A small gear motor turns an exhaust damper from above. The damper's spindle gets as hot as the oven, up to 280 °C, and the motor must stay cool. This part joins the two shafts.

Heights in mm above the spindle's shoulder, on the common axis:

- Spindle end: 5 across with two flats, 3 thick, from 0 to 6.
- Motor shaft: the same section, pointing down, from its tip at 31 to a shoulder at 37.
- The nearest wall is 10 from the axis.
- Torque 0.03 N m, 90° back and forth, slowly.
- The shafts may be a tenth or two out of line.
- For service the motor lifts straight off and must find its way back in without tools.
- 2,000 a year.

The joint has to carry little torque and little heat, so I choose steatite, pressed and fired. It conducts about a sixth as well as stainless steel. Between the shaft ends lie 25 mm of it with a section of about 98 mm²: 2.5 x 98e-6 / 0.025 = 0.01 W/K, or 2 W at a difference of 200 K.

The part is a plain cylinder, 12 across and 36 long. One straight hole with two flats runs right through, which suits pressing along the axis. The hole is 5.2 across and 3.2 between flats, 0.2 over the shafts, so the coupling floats and takes up their misalignment.

It rests on the spindle's shoulder, holds about 4 mm of the motor's flats and ends 1 mm below the motor shaft's shoulder. A 0.8 chamfer at the top of the hole guides the shaft back in.

The model, in build123d:

```python
"""Damper coupling. Of steatite, it keeps the spindle's heat from the motor. It floats on both tangs, and lets go when the motor is lifted off."""

from build123d import *

ABOVE = (Align.CENTER, Align.CENTER, Align.MIN)
SPINDLE_D = 5
SPINDLE_PLAY = 0.2
TANG_T = 3
COUPLING_D = 12
COUPLING_L = 36

with BuildPart() as coupling:
    Cylinder(COUPLING_D / 2, COUPLING_L, align=ABOVE)
    chamfer(coupling.edges().filter_by(GeomType.CIRCLE), 0.5)
    with BuildSketch():
        Circle((SPINDLE_D + SPINDLE_PLAY) / 2)
        Rectangle(COUPLING_D, TANG_T + SPINDLE_PLAY, mode=Mode.INTERSECT)
    extrude(amount=COUPLING_L, mode=Mode.SUBTRACT)
    chamfer(coupling.faces().sort_by(Axis.Z)[-1].inner_wires()[0].edges(), 0.8)  # lead-in for the motor's shaft

result = coupling.part
```
